- Ties one corner of a 1.1 t palletising robot to a concrete floor.
- Datum: the robot's vertical axis, with x along the diagonal through this corner.
- The foot above takes two M24 bolts at (456, ±60) and, at two of the four corners, a 20 mm locating pin at (478, 0). It covers the plate out to x = 509, and from y = ±78 there its sides run back at 45°.
- Floor side: three M20 bonded anchors, washers 40 mm across. They are set after the robot stands in place, so a drill must reach the floor beside the foot.
- Load: an emergency stop tilts the robot with about 49 kN m, which lifts each M24 bolt with 27 kN.
- Room: 550 mm from the axis, measured square to the robot's sides, which lie at 45° to x.
- Hands touch the edges during setting up.
- 6,000 a year.

The two bolts pull up with 54 kN, but the anchors have to stand outside the foot, so the plate bends between them. Across the two anchor holes at x = 537 the moment is 54 kN × 81 mm = 4.4 kN m. The section there is 270 mm wide net. At 25 mm thick it sees 155 MPa; at 20 mm it would see 243, over the yield of S235. So the plate is 25 mm, which also gives the M24 threads a full diameter of length, with no nuts underneath.

The anchors stand at (537, ±119) and (568, 0), in 25 mm holes that a floor drill can pass. Their washers clear the foot by about 29 mm or more.

The outline is laser-cut, 202 by 320 mm, with its outer corners cut away where nothing is fastened. Both faces get a 1 mm chamfer for the hands. The threads are tapped and the pin hole reamed in one jig, so any plate fits any corner.

The model, in FreeCAD:

```python
"""Floor plate."""

import FreeCAD as App
import Part
from FreeCAD import Vector

RIM_BREAK = 1  # the chamfer along the laser-cut outline

# The outline wraps circles of radius PLATE_R about the points of PLATE_SHAPE
PLATE_T, PLATE_R = 25, 10
PLATE_SHAPE = [(592, 75), (540, 150), (460, 150), (410, 90), (410, -90), (460, -150), (540, -150), (592, -75)]
ANCHORS, FOOT_BOLTS, FOOT_PIN, FOOT_PIN_D = [(537, 119), (568, 0), (537, -119)], [(456, 60), (456, -60)], [(478, 0)], 20
ANCHOR_HOLE = 25
FOOT_BOLT_D = 24  # M24, tapped right through


def drilled(points, d):
    """Cutters for through holes of diameter d."""
    return [Part.makeCylinder(d / 2, PLATE_T + 2, Vector(x, y, -1)) for x, y in points]


centres = [Vector(x, y, 0) for x, y in PLATE_SHAPE]
outline = Part.Face(Part.makePolygon(centres + centres[:1])).makeOffset2D(PLATE_R)
plate = outline.extrude(Vector(0, 0, PLATE_T))
if plate.ShapeType != "Solid":
    plate = plate.Solids[0]

rim = [e for e in plate.Edges if e.BoundBox.ZLength < 0.01]
plate = plate.makeChamfer(RIM_BREAK, rim)

holes = drilled(ANCHORS, ANCHOR_HOLE) + drilled(FOOT_BOLTS, FOOT_BOLT_D) + drilled(FOOT_PIN, FOOT_PIN_D)
result = plate.cut(holes)
Part.show(result)
```
